- One metal end of a sealed vacuum capacitor: terminal, vacuum wall and support for the drive.
- Datum: the outer face of its closed end; distances run toward the open end.
- Closed end: a copper ring with a 41.95 mm register passes through, and its 49 mm shoulder is brazed inside. A 54 mm housing presses on the outside with 232 N.
- Open end: enters a borosilicate glass bead (expansion 3.3e-6 per K) lying from 43 to 48 mm, 81 mm inside and 89.5 mm outside. The joint is fused and cools by about 500 K.
- A strap clamp 12.7 mm wide closes on 79.4 mm diameter.
- A 55 mm bellows moves inside.
- 1 bar outside, vacuum inside; 60 A at 13.56 MHz; baked at 400 °C.
- Make 1,000 a year.

Copper carries the current and brazes cleanly, but it shrinks far more than the glass: 42.75 × 13.2e-6 × 500 = 0.28 mm in radius. A stiff edge would crack the bead. I therefore let the copper yield. The wall thins from 1.2 mm, starting 19 mm from the lip, to 0.1 mm at the bead's face and 0.04 mm at the tip. The edge goes 3 mm into the bead at 85.5 mm diameter, so glass lies on both its faces.

At 1,000 a year the cup is spun from oxygen-free sheet, which avoids press tools. The shape never narrows toward the mouth and has inside corners of at least 2.4 mm, so it comes off the former. The thin edge and the 42 mm hole are turned afterwards.

A flat crown seats ring and housing, and a sloping shoulder leads to the 79.4 mm wall. About 15 mm of that wall is straight, enough for the strap. The outside is silver plated.

The part in OpenSCAD (millimetres):

```openscad
// Drive cup.

$fn = 192;

GLASS_AT = 44;
GLASS_L = 53;
BEAD_L = 5;
SEAL_D = 85.5;  // the copper's edge inside the bead
SEAL_L = 3;
CUP_WALL = 1.2;
CUP_R = 2 * CUP_WALL;  // inside corners
CUP_D = 79.4;  // the drive cup takes a 3 1/8 inch strap clamp, half an inch wide
FLARE_L = 12;
FLARE_R = 30;
EDGE_TIP = 0.04;  // copper left at the tip, the bead's face and the flare's foot
EDGE_ROOT = 0.1;
FLARE_WALL = 0.5;
TAPER_L = 19;
ROOT_D = SEAL_D - (SEAL_D - CUP_D) * SEAL_L / FLARE_L;
CROWN_AT = 145;
CROWN_D = 54;
DOME_D = 70;
DOME_Z = 7;
DOME_R = 20;
DOME_H = 14;
DRIVE_CUP_L = CROWN_AT - (GLASS_AT + GLASS_L + BEAD_L - SEAL_L);
REGISTER_D = 42;
ARC_STEPS = 12;  // facets along each rounded corner

function xy(c) = [c[0], c[1]];
function unit(v) = v / norm(v);
function reverse(v) = [for (i = [len(v) - 1 : -1 : 0]) v[i]];

// The arc that rounds corner i; wall moves it away from its centre.
function corner_arc(corners, i, wall = 0) =
    let (
        p = xy(corners[i]),
        r = corners[i][2],
        u = unit(xy(corners[i - 1]) - p),
        v = unit(xy(corners[i + 1]) - p),
        half = acos(u * v) / 2,
        centre = p + unit(u + v) * r / sin(half),
        from = p + u * r / tan(half) - centre,
        start = atan2(from[1], from[0]),
        sweep = sign(cross(-u, v)) * (180 - 2 * half)
    )
    [for (k = [0 : ARC_STEPS])
        let (a = start + sweep * k / ARC_STEPS)
        centre + (r + wall) * [cos(a), sin(a)]];

// Corners (r, z), or (r, z, radius) where they are rounded.
function rounded(corners) =
    [for (i = [0 : len(corners) - 1])
        each (len(corners[i]) == 3 ? corner_arc(corners, i) : [corners[i]])];

// A half section from its corners.
module section(corners) {
    polygon(rounded(corners));
}

// A formed piece, from the inside line that runs from its centre hole to its mouth.
module sheet_section(corners, wall) {
    last = len(corners) - 1;
    outside = concat(
        [corners[0] - [0, wall]],
        [for (i = [1 : last - 1]) each corner_arc(corners, i, wall)],
        [corners[last] + [wall, 0]]
    );
    polygon(concat(rounded(corners), reverse(outside)));
}

// The outside of a cup's mouth, which opens out to the glass.
function flare(length) = [
    [SEAL_D / 2, length],
    [CUP_D / 2, length - FLARE_L, FLARE_R],
    [CUP_D / 2, length - TAPER_L]
];

// The inside of a cup's mouth: the wall tapers at 2.5 degrees toward the bead, so that it yields to the glass.
function feather(length) = [
    [SEAL_D / 2 - EDGE_TIP, length],
    [ROOT_D / 2 - EDGE_ROOT, length - SEAL_L],
    [CUP_D / 2 - FLARE_WALL, length - FLARE_L, FLARE_R],
    [CUP_D / 2 - CUP_WALL, length - TAPER_L]
];

DRIVE_CUP = [
    [REGISTER_D / 2, CUP_WALL],
    [CROWN_D / 2, CUP_WALL, CUP_R],
    [DOME_D / 2, DOME_Z, DOME_R],
    [CUP_D / 2 - CUP_WALL, DOME_H, 2 * CUP_R]
];

module cup(line, length) {
    rotate_extrude()
        union() {
            sheet_section(concat(line, [feather(length)[3]]), CUP_WALL);
            section(concat(feather(length), reverse(flare(length))));
        }
}

cup(DRIVE_CUP, DRIVE_CUP_L);
```
